This shaft carries the rotor of a drone's direct-drive motor. Measure from the bell's outer face, where the propeller hub sits, inward toward the arm.

- Bell: 6 mm bore, from 0 to 6 mm. It must sit fast and true.
- Shim: 6 to 7 mm.
- Two ball bearings, 6 mm bore: 7 to 12 mm and 26 to 31 mm. Their inner rings slide on.
- A wave spring, 31 to 33 mm, presses the lower inner ring with 45 N. Its far side must be held at 33 mm, removably.
- Propeller hub: 4 mm thick with an 8 mm bore, outside the bell. It needs centring.

Thrust is up to 34 N and can act either way along the axis. Motor torque goes from bell to hub directly. Speed reaches 4,500 rpm, outdoors in rain. Yearly need: 2,400.

Thrust acts both ways, so the shaft must hold the bell and the bearings together from both ends. It is turned from stainless 303, which cuts well and stands rain once passivated.

An 8 mm head, 3 mm high, lies on the bell's outer face. It stops the bell from pulling off, and at 7.94 mm it also centres the hub's 8 mm bore. Below it the shaft is 6.03 mm, a press fit in the bell. The bearing length is 5.99 mm, so the inner rings slide and the spring can load them.

The shaft ends at 33 mm, level with the spring's far side. An M3 thread, 8 mm deep, takes a screw and washer there. Around the thread 21 mm² of steel remains. Even spring and thrust added together give only (45 + 34) / 21 = 4 MPa there. Chamfers at the end and before the press fit lead the parts on.

The model, in build123d:

```python
"""Motor shaft. z runs outward from the arm's axis; the bell's outer face is at z = 44.5, and the brief measures inward from there."""

from build123d import *

M3 = 3
M3_DRILL = 2.5
POD_H = 15
BASE_PILOT_H = 1.5
BEARING_BORE = 6
BELL_Z = 38.5
BELL_TOP = 44.5
SHAFT_HEAD_D = 8
SHAFT_HEAD_H = 3
SHAFT_PRESS = 0.03
SHAFT_PLAY = 0.01
TAP_DEPTH = 8
PRELOAD_L = 2
BASE_FOOT = POD_H - BASE_PILOT_H
SHAFT_END = BASE_FOOT - PRELOAD_L
SHAFT_OUTSIDE = [((BEARING_BORE - SHAFT_PLAY) / 2 - 0.3, SHAFT_END), ((BEARING_BORE - SHAFT_PLAY) / 2, SHAFT_END + 0.3), ((BEARING_BORE - SHAFT_PLAY) / 2, BELL_Z), ((BEARING_BORE + SHAFT_PRESS) / 2, BELL_Z + 0.5),
                 ((BEARING_BORE + SHAFT_PRESS) / 2, BELL_TOP), (SHAFT_HEAD_D / 2 - 0.03, BELL_TOP), (SHAFT_HEAD_D / 2 - 0.03, BELL_TOP + SHAFT_HEAD_H - 0.4), (SHAFT_HEAD_D / 2 - 0.43, BELL_TOP + SHAFT_HEAD_H)]

with BuildPart() as shaft:
    with BuildSketch(Plane.XZ):
        Polygon((0, SHAFT_END + TAP_DEPTH + 2.25), (M3_DRILL / 2, SHAFT_END + TAP_DEPTH + 1.5), (M3_DRILL / 2, SHAFT_END + TAP_DEPTH), (M3 / 2, SHAFT_END + TAP_DEPTH), (M3 / 2, SHAFT_END), *SHAFT_OUTSIDE, (0, BELL_TOP + SHAFT_HEAD_H), align=None)
    revolve(axis=Axis.Z)

result = shaft.part
```
